The main brush of a robot vacuum cleaner is driven at one end. At the other it turns on a small ball bearing, and this piece holds that bearing in the brush housing.

Take the bearing's face toward the brush as datum. The bearing is 3 x 7 x 3 mm; its steel pin runs through it and ends 4 mm from the datum. The housing has a pocket, open downward, which begins 3.5 mm from the datum, beyond the bearing; it is 12.5 mm wide at its mouth and narrows to 12.2 mm at its roof. Between its roof and the ribs of the removable guard below there are 12.1 mm, centred on the axis; lengthwise there are 7.1 mm from the datum to a stop on the guard.

With the guard off, the customer lifts the brush out together with this piece and pulls it off to clear hair. The brush turns at 1,200 rpm and loads this end with up to 10 N. The bearing's outer ring must not turn. Quantity: 100,000 a year.

The outer ring must stand still while the whole end drops out of an open pocket. A square block does both: 12 x 12 mm with 1.5 mm corners, it cannot turn between the pocket's walls, and needs no fastener because the guard shuts it in.

The bearing presses into a bore of 6.94 mm, 3 mm deep. Behind it a recess of 5.4 mm diameter goes on to 5.4 mm, so the outer ring rests on a shoulder while the inner ring and the pin's end, at 4 mm, run free. The far end stays closed by 1.6 mm, which keeps hair from getting in from outside.

At 7 mm long it has 0.1 mm of play to the stop. The walls round the bearing are 2.5 mm, ample for 10 N.

I mould it in acetal, which slides easily in the pocket and keeps its size when damp. The sides taper slightly toward the closed end for the mould.

The part in build123d (millimetres):

```python
"""Idle cap."""

import math
from build123d import *

DRAFT = 0.7
IDLE_CAP = 12


def rect(x0, x1, y0, y1, radius=0):
    with BuildSketch() as sketch:
        with Locations(((x0 + x1) / 2, (y0 + y1) / 2)):
            Rectangle(abs(x1 - x0), abs(y1 - y0))
        if radius:
            fillet(sketch.vertices(), radius)
    return sketch.sketch


def pad(length, width, at=(0, 0), radius=0):
    return rect(at[0] - length / 2, at[0] + length / 2, at[1] - width / 2, at[1] + width / 2, radius)


def discs(diameter, *places):
    with BuildSketch() as sketch:
        with Locations(*(places or [(0, 0)])):
            Circle(diameter / 2)
    return sketch.sketch


def drafted(sketches, start, end, draft=DRAFT, on=Plane.XY):
    """Sketches extruded from one level to another, narrowing by the draft on the way."""
    way, bodies = math.copysign(1, end - start), []
    for sketch in sketches if isinstance(sketches, list) else [sketches]:
        for face in sketch.faces():
            body = extrude(face, abs(end - start), dir=(0, 0, way), mode=Mode.PRIVATE).solid()
            if draft:
                sides = [f for f in body.faces() if abs(f.normal_at().Z) < 0.01]
                body = body.draft(sides, Plane((0, 0, 0), z_dir=(0, 0, way)), draft)
            bodies.append(on.location * Pos(0, 0, start) * body)
    return bodies


def rise(sketches, start, end, draft=DRAFT, on=Plane.XY):
    """Adds a wall, rib or boss that grows from start to end."""
    add(drafted(sketches, start, end, draft, on))


def sink(sketches, start, end, draft=DRAFT, on=Plane.XY):
    """Cuts a pocket that is open at start and ends at end."""
    add(drafted(sketches, start, end, draft, on), mode=Mode.SUBTRACT)


def bore(diameter, places, start, end, on=Plane.XY):
    sink(discs(diameter, *places), start, end, 0, on)


with BuildPart() as cap:
    rise(pad(IDLE_CAP, IDLE_CAP, radius=1.5), 0, 7)
    bore(6.94, [(0, 0)], 0, 3)
    sink(discs(5.4), 3, 5.4, 0)

result = cap.part
```
